For launch, the four solar panels of each of a space tug's two wings lie stacked, and three rods clamp them through columns of spacers. This piece ends a column in the outermost panel. There are six columns on a tug, so 36 pieces a year.

Heights are from the panel's mid-thickness, positive outward.
- The panel is 5.6 mm thick, with a 12.3 mm hole; the spacer stays in it for good.
- Below stands a cone of 60 degrees: 10 mm across at height -9.1, 7 mm at its tip, 2.6 mm high. It is of 7075 aluminium. The spacer must centre on it and lift off freely.
- The rod is 4 mm thick and pulls with 2 kN. Its head is 7 mm across and 4 mm high.
- In orbit the rod parts below the head and withdraws; the head must not drift away.
- Solar cells lie close by, so nothing may stand over 2 mm above the panel.
- The clamping force must not pass through the panel.

The force has to go from rod head to cone inside the spacer. That makes it a short turned bush, seated at both ends, with the panel merely bonded round it.

The lower end is a cup of 60 degrees. Its mouth is cut back 0.3 mm, so the flanks bear and not the rim. The upper end has a pocket 7.5 mm across and 4.6 mm deep, which hides the 4 mm head and gives a place to bond it in, so it stays after the rod has parted.

Between them is a 5 mm bore for the 4 mm rod. The head bears on the ring from 5 to 7 mm, 18.8 mm², so 2 kN gives 106 MPa. That suits 7075 aluminium, which also keeps the wing light.

But the cone is of 7075 too, and bare aluminium that the launch has rubbed on aluminium can weld cold in vacuum and hold the panel down. So the piece is hard anodised all over, 25 µm thick, which keeps metal off metal, and the cup's flanks get a dry film of molybdenum disulphide, on which the seats slide. The film is kept off the surfaces to be bonded, since glue doesn't hold on it. Half of the oxide's thickness grows outward, so the 12 mm body comes out at 12.025 mm, still free in its hole.

The body is 12 mm across, for a bond line in the 12.3 mm hole. A flange 16 mm wide and 0.8 mm thick sets the depth, and is all that stands above the panel.

The model, in CadQuery:

```python
"""Top spacer. In the last panel; it keeps the head of the rod. Hard anodised, with a dry film of molybdenum disulphide on the cup's flanks only."""

import math
import cadquery as cq

SKIN_T = 0.3
HONEYCOMB_T = 5
SNUBBER_H = 5
PANEL_T = HONEYCOMB_T + 2 * SKIN_T
BACK = PANEL_T / 2
BACK_FOLD_Z = BACK + SNUBBER_H
ROD_D = 4
CUP_D = 12
CUP_FLANGE_T = 0.8
SEAT_D = 10
SEAT_TIP_D = 7
SEAT_Z = 6.5
SEAT_ANGLE = 60
ROD_HEAD_Z = -1
SEAT_H = (SEAT_D - SEAT_TIP_D) / 2 / math.tan(math.radians(SEAT_ANGLE / 2))
STACK_PITCH = 2 * BACK_FOLD_Z


def stack_spacer(*above_flange):
    """Passes through a panel, whose middle is at z = 0; its cup sits on the cone below. It is bonded in with the wing stowed, so that each column lines up."""
    cup, flange = SEAT_Z - STACK_PITCH, BACK + CUP_FLANGE_T
    mouth = cup + 0.3  # the flanks bear, not the rim
    flank = (SEAT_D - SEAT_TIP_D) / 2 / SEAT_H
    bore = ROD_D / 2 + 0.5
    chamfer = 0.3
    return (
        cq.Workplane("XZ")
        .polyline([
            (bore, cup + (SEAT_D / 2 - bore) / flank),
            (SEAT_D / 2 - 0.3 * flank, mouth),
            (CUP_D / 2 - chamfer, mouth),
            (CUP_D / 2, mouth + chamfer),
            (CUP_D / 2, BACK),
            (CUP_D / 2 + 2, BACK),
            (CUP_D / 2 + 2, flange),
            *above_flange,
        ])
        .close()
        .revolve(360, (0, 0, 0), (0, 1, 0))
    )


result = stack_spacer((3.75, BACK + CUP_FLANGE_T), (3.75, ROD_HEAD_Z), (ROD_D / 2 + 0.5, ROD_HEAD_Z))
```
